A stack of fixed magnet rings in the pump's inlet must be set in height to within a tenth of a millimetre, then locked. Please design the nut that does it.

Measure from the top of the stack, as set.

- Rings: 23 mm outside, 15 mm inside. A spring and the magnets' own force press them up against the nut with about 125 + 87 = 212 N.
- Aluminium post: M16 × 0.75 thread from 0.5 to 4.4 mm.
- Carrier above: underside at 5.7 mm, hub 38 mm across, three arms 6 mm wide with 5 mm corners. The fitter reaches the nut only between these arms, with a 3 mm pin.
- Locking: two M3 screws, opposite each other on a 22 mm circle, come down to 1.7 mm.
- Spinning rotor hub: 56 mm across, its top at -0.3 mm. Gas passes outside it.

It lives in high vacuum, with bakes at 120 °C. Yearly need: 1,500.

The nut must turn in small steps, from above, just over a spinning hub. It is turned from stainless 304L, which isn't magnetic and is less likely to seize on the aluminium post than aluminium would be.

Twelve 3.4 mm holes on the 22 mm circle take the tips of the locking screws. One hole further moves the nut by 0.75 / 12 = 0.06 mm, fine enough for the setting.

Six more holes on a 44 mm circle lie outside the carrier's hub. They are 60° apart, so each opening between the arms always shows at least one to the pin. The 50 mm outside diameter leaves metal round them and stays within the rotor hub's 56 mm, out of the gas's way.

Only a boss, 18 mm across and 1.5 mm high, rests on the magnets. It lifts the wide part to 1.8 mm above the rotor; a flat nut would have only 0.3 mm. The whole nut is 5 mm high, which leaves 0.7 mm under the carrier for adjustment.

The part in FreeCAD (millimetres):

```python
"""Adjusting nut."""

import math
import FreeCAD as App
import Part
from FreeCAD import Vector

CLEARANCE = {2.5: 2.9, 3: 3.4, 4: 4.5, 6: 6.6}
CAP_CIRCLE = 22
CAP_ANGLE = 30
POST_THREAD = 16
ADJUSTER_D, ADJUSTER_H, ADJUSTER_BOSS, ADJUSTER_CIRCLE = 50, 5, (18, 1.5), 44  # a pin turns it from between the carrier's arms
ADJUSTER_LOCKS = 12  # the tips of the two locking screws hold it in two of these holes


def polar(radius, angle):
    return radius * math.cos(math.radians(angle)), radius * math.sin(math.radians(angle))


ADJUSTER_SPOTS = [*[polar(ADJUSTER_CIRCLE / 2, 60 * i) for i in range(6)], *[polar(CAP_CIRCLE / 2, CAP_ANGLE + 360 * i / ADJUSTER_LOCKS) for i in range(ADJUSTER_LOCKS)]]

boss, step = ADJUSTER_BOSS[0] / 2, ADJUSTER_BOSS[1]
nut = Part.makeCylinder(ADJUSTER_D / 2, ADJUSTER_H - step, Vector(0, 0, step))
nut = nut.makeChamfer(0.3, [e for e in nut.Edges if e.CenterOfMass.z < step + 0.01])
nut = nut.fuse(Part.makeCylinder(boss, step)).removeSplitter()

holes = [Part.makeCylinder(CLEARANCE[3] / 2, ADJUSTER_H, Vector(*spot, 0)) for spot in ADJUSTER_SPOTS]
nut = nut.cut([Part.makeCylinder(POST_THREAD / 2, ADJUSTER_H), *holes])

result = nut
Part.show(result)
```
